We need the bush that joins a hand-held pipette's removable head to its handle. The head must turn all round without coming unscrewed.

Datum: the bush's lower end, which bears on a steel cup, in a recess 12.74 mm across and 0.3 mm deep.
- Below: the head's aluminium spigot, M10 × 1, threaded from 1 to 10 mm.
- Around: two plastic half shells, bored 12.8 mm from 0.5 mm upward and widened to 14.4 mm between 3.7 and 14.9 mm. The next part starts at 18.2 mm.
- Through the middle: a pushrod up to 8.35 mm across.
- Friction: an 11 × 1 mm O-ring against the 12.8 mm bore above the widening.
- Removal: a 2 mm pin enters through the shell at 12.9 mm and must hold the bush against about 500 N mm.

Loads are 20 N sideways on the head, 93 mm below the datum, and 60 N upward when tips are loaded. Expect grease and traces of 70% ethanol. 5,000 a year.

Swivelling must never reach the thread, so the head screws into a bush that itself turns in the handle. Friction should be about 60 N mm against the 500 N mm that loosens the thread; under side load it rises, so that is to be tested.

It is turned in C360 brass, which cuts a clean M10 × 1 thread and runs well against the aluminium spigot. Journals, collar, groove and thread come from one chucking, so they run true.

The 12.7 mm journals sit at the two ends, about 14 mm apart, because the side load grows as they close up: 20 × 109 / 14 = 156 N on the lower one. Between them a 14.2 mm collar takes the axial load, with 0.13 mm of end play.

The O-ring's groove is 11.3 mm across, which leaves 0.75 mm for the 1 mm cord. The 2.1 mm lock hole goes through the collar, where the wall is 2.6 mm, and starts 0.35 mm beyond the thread's end. At 7.1 mm radius the pin sees 500 / 7.1 = 70 N. The 9 mm bore clears the pushrod.

The model, in OpenSCAD:

```openscad
// Swivel bush. Turns all round against its O-ring, so that swivelling cannot undo the head's thread
// The bush's lower end is at x = 0, and +X is up. BUSH_X, BUSH_END, NECK_WALL, BUSH_RIB, BUSH_RING and LOCK_X
// run from the handle's lower end, 0.3 mm below it.

$fn = 96;
eps = 0.01;

TUBE_D = 12.7;
NECK_THREAD = 10;
BUSH_THREAD_L = 11.5;
NECK = 11.25;
BUSH_X = 0.3;
BUSH_END = 18;
BUSH_BORE = 9;
BUSH_COLLAR_D = 14.2;
BUSH_RING_D = 11.3;
NECK_WALL = 4;  // top of the shells' end wall; the bush's collar lies between it and the rib at BUSH_RIB
BUSH_RIB = 15.2;
BUSH_RING = (BUSH_RIB + BUSH_END) / 2;
LOCK_X = 13.2;  // a 2 mm pin, put in here, holds the bush while the head is screwed on or off
LOCK_D = 2.1;

// A round piece about X, from x0 to x1.
module rod(d, x0, x1, bore = 0) {
    translate([x0, 0, 0])
        rotate([0, 90, 0])
            rotate_extrude()
                translate([bore / 2, 0])
                    square([(d - bore) / 2, x1 - x0]);
}

module lock_hole() {
    translate([LOCK_X, 0, 0])
        rotate([0, 0, -90])
            rod(LOCK_D, 0, NECK + 1);
}

BUSH_L = BUSH_END - BUSH_X;
BUSH_COLLAR = [NECK_WALL + 0.03 - BUSH_X, BUSH_RIB - 0.1 - BUSH_X];

difference() {
    union() {
        rod(TUBE_D, 0, BUSH_L);
        rod(BUSH_COLLAR_D, BUSH_COLLAR[0], BUSH_COLLAR[1]);
    }
    rod(BUSH_BORE, -eps, BUSH_L + eps);
    rod(NECK_THREAD, -eps, BUSH_THREAD_L);
    rod(TUBE_D + 2 * eps, BUSH_RING - BUSH_X - 0.65, BUSH_RING - BUSH_X + 0.65, BUSH_RING_D);
    translate([-BUSH_X, 0, 0]) lock_hole();
}
```
